- Wheel in the second stage of a servo's train. It turns above the motor, on the motor's own centre line.
- Datum: top of a fixed round hood, on that line; z up. The hood has a 3.3 mm radius and stands below z = 0.
- Driven by a pinion of module 0.3, 13 teeth, shift +0.55, 9 mm away, z = -2.7 to -0.9.
- On that same neighbouring axis, a 15.3 mm wheel has its top at z = -2.7, and a pinion of 6.4 mm diameter starts at z = -0.65.
- Output: a pinion on the wheel's own axis, starting at z = 0.25. Its lowest 1.5 mm has 10 teeth of module 0.4 and shift +0.4, turned to 4.48 mm. It is inserted from above.
- Walls 7.9 mm from the axis; another wheel above z = 4.1.
- Torque 0.28 N·m, up to 1,860 rpm, greased.
- 3,000 a year.

The teeth must mesh below the hood's top, yet the output pinion starts above it. A flat disc cannot do both, so the wheel is a bell. Its toothed rim hangs round the hood, and its web lies over it.

The driving pinion and the 9 mm distance give 47 teeth, and a shift of -0.55 matches the pinion. The rim is 1.5 mm wide, from z = -2.5 to -1.0. It clears the wheel below by 0.2 mm and the pinion above by 0.35 mm.

The bell is 9.4 mm outside and 7.2 mm inside, which leaves 0.3 mm round the hood and a 1.1 mm wall. Its web is 1.5 mm thick, as long as the pinion's turned-down end, and is broached to those teeth for a press fit. A countersink on top leads the pinion in.

The mesh carries 0.28 / 0.00705 = 40 N. On teeth this small, that presses the flanks together with some 1,400 MPa. Case-hardened steel bears about 1,500 MPa for long, and tempered steel only about half of that, so case-hardened 16MnCr5 is needed for strength as well as wear. The blank is turned from both ends before broaching and hobbing.

The part in CadQuery (millimetres):

```python
"""Second wheel. z = 0 is the rim's lower face, 2.5 mm below the hood's top; z points up.

DECK, HOOD_TOP and the heights that end in _Z are measured from the servo's base.
"""

import math
import cadquery as cq


class Gear:
    def __init__(self, module, teeth, shift, face, backlash=0):
        self.module = module
        self.teeth = teeth
        self.shift = shift
        self.face = face
        self.backlash = backlash


PRESSURE_ANGLE = 20
WHEEL_1 = Gear(0.3, 50, -0.5, 1.2, 0.05)
WHEEL_2 = Gear(0.3, 47, -0.55, 1.5, 0.025)
PINION_2 = Gear(0.4, 10, 0.4, 6.25)
END_PLAY = 0.05
WHEEL_GAP = 0.2
PRESS = 0.02
BELL_D, BELL_BORE, BELL_WEB = 9.4, 7.2, 1.5  # the second wheel is a bell over the motor pinion's hood


def tip_d(gear):
    return gear.module * (gear.teeth + 2 + 2 * gear.shift)


def root_d(gear):
    return gear.module * (gear.teeth - 2.5 + 2 * gear.shift)


def stub_d(pinion):
    """The pinion's teeth are turned down to this, and drive its wheel as a spline."""
    return pinion.module * (pinion.teeth + 1.2)


def pilot_d(pinion):
    """The drill that goes before the wheel's broach."""
    return round(root_d(pinion) + 0.85 * pinion.module, 1)


def countersink_d(pinion):
    """The wheel's lead-in, which reaches past the broached grooves."""
    return stub_d(pinion) + 0.1


DECK = 23.5
BUSH_PROUD = 0.15
WASHER_T = 0.2
HOOD_TOP = 27.6
GEAR_1_Z = DECK + BUSH_PROUD + END_PLAY
GEAR_2_Z = HOOD_TOP + WASHER_T + END_PLAY
WHEEL_2_Z = GEAR_1_Z + WHEEL_1.face + WHEEL_GAP
BELL_DEPTH = GEAR_2_Z - WHEEL_2_Z


def polar(r, degrees):
    return r * math.cos(math.radians(degrees)), r * math.sin(math.radians(degrees))


def half_tooth(gear, r):
    """Half the angle that an involute tooth covers at radius r, in degrees."""
    pressure, pitch_r = math.radians(PRESSURE_ANGLE), gear.module * gear.teeth / 2
    here = math.acos(min(1, pitch_r * math.cos(pressure) / r))
    thick = gear.module * (math.pi / 2 + 2 * gear.shift * math.tan(pressure)) - gear.backlash
    return math.degrees(thick / (2 * pitch_r) + math.tan(pressure) - pressure - math.tan(here) + here)


def teeth(gear):
    """The toothed outline, with a tooth on +x."""
    root, tip, step = root_d(gear) / 2, tip_d(gear) / 2, 360 / gear.teeth
    base = max(root + 0.55 * gear.module, gear.module * gear.teeth / 2 * math.cos(math.radians(PRESSURE_ANGLE)))
    middle = (base + tip) / 2
    outline = cq.Workplane("XY").moveTo(*polar(base, -half_tooth(gear, base)))
    for k in range(gear.teeth):
        def flank(r, side):
            return polar(r, k * step + side * half_tooth(gear, r))
        outline = (
            outline.threePointArc(flank(middle, -1), flank(tip, -1))
            .lineTo(*flank(tip, 1))
            .threePointArc(flank(middle, 1), flank(base, 1))
            .threePointArc(polar(root, (k + 0.5) * step), polar(base, (k + 1) * step - half_tooth(gear, base)))
        )
    return outline.close()


def broach_points(pinion):
    """The wheel's bore, which is tight on the pinion's turned-down teeth."""
    radii = [pilot_d(pinion) / 2 - 0.02, (pilot_d(pinion) + stub_d(pinion)) / 4, (stub_d(pinion) - PRESS) / 2]
    tooth = [(r, -half_tooth(pinion, r)) for r in radii] + [(r, half_tooth(pinion, r)) for r in radii[::-1]]
    return [polar(r, k * 360 / pinion.teeth + a) for k in range(pinion.teeth) for r, a in tooth]


bell = (
    teeth(WHEEL_2)
    .extrude(WHEEL_2.face)
    .union(cq.Workplane("XY").circle(BELL_D / 2).extrude(BELL_DEPTH + BELL_WEB))
    .cut(cq.Workplane("XY").circle(BELL_BORE / 2).extrude(BELL_DEPTH))
    .faces(">Z")
    .workplane()
    .cskHole(pilot_d(PINION_2), countersink_d(PINION_2), 90)
    .polyline(broach_points(PINION_2))
    .close()
    .cutThruAll()
)

result = bell
```
